Inside a small hot-air engine, a foam disc is lifted and lowered 8 mm by this rod, which passes through the chamber's top.

- Guide: a reamed brass bore of 2.00 mm, 10.2 mm long. It has no seal and no oil, so the rod's fit must hold the air, at 0.05 bar, and still slide freely.
- Lower end: bonded into the disc's bush, in a hole 6 mm deep and 2.00 mm wide, whose last 1 mm is 1.8 mm wide.
- Upper end: screwed into a fitting with an M2 hole, 5.4 mm deep to a flat floor and tapped for 4.7 mm. This end must first pass through the guide.
- The rod must bottom in both holes, whose floors are to lie 32 mm apart.
- At the lowest point, the upper fitting is 1 mm above the guide. No thread may run in the guide.
- Damp, warm air. Load under 0.1 N. 20,000 a year.

The fit does the sealing, so the rod is stainless 303, turned and then ground to 1.97 mm. In the 2.00 mm bore that leaves 0.03 mm of play: close enough to hold the air for a stroke, loose enough to slide dry. Stainless also stands the damp.

The M2 thread's crest is no wider than the rod, so the threaded end passes up through the guide at assembly.

The rod is 32 mm long, floor to floor. Neither hole keeps its thread or full width down to the floor, so each end has a plain tip, 1.4 mm thick and 1.5 mm long, that reaches it. Both tips are the same, with chamfered shoulders behind them.

The thread ends 5.8 mm from the upper end. Of that, 5.4 mm lies inside the fitting, so 0.4 mm shows below it. At the lowest point, the thread still stops 0.6 mm above the guide.

CAD program (CadQuery, mm):

```python
"""Displacer rod."""

import cadquery as cq

SLIDE_PLAY = 0.03  # the rod seals by this play alone
GUIDE_BORE = 2
ROD_D = GUIDE_BORE - SLIDE_PLAY  # also the crest of its M2 6g thread, which passes through the guide
ROD_L = 32
ROD_TIP_D, ROD_TIP_L = 1.4, 1.5  # the tips bottom in the bush and the upper fitting, which sets the foam disc's height

rod = (
    cq.Workplane("XY", origin=(0, 0, ROD_TIP_L))
    .circle(ROD_D / 2)
    .extrude(ROD_L - 2 * ROD_TIP_L)
    .edges("%CIRCLE")
    .chamfer((ROD_D - ROD_TIP_D) / 2)
    .union(cq.Workplane("XY").circle(ROD_TIP_D / 2).extrude(ROD_L))
)

result = rod
```
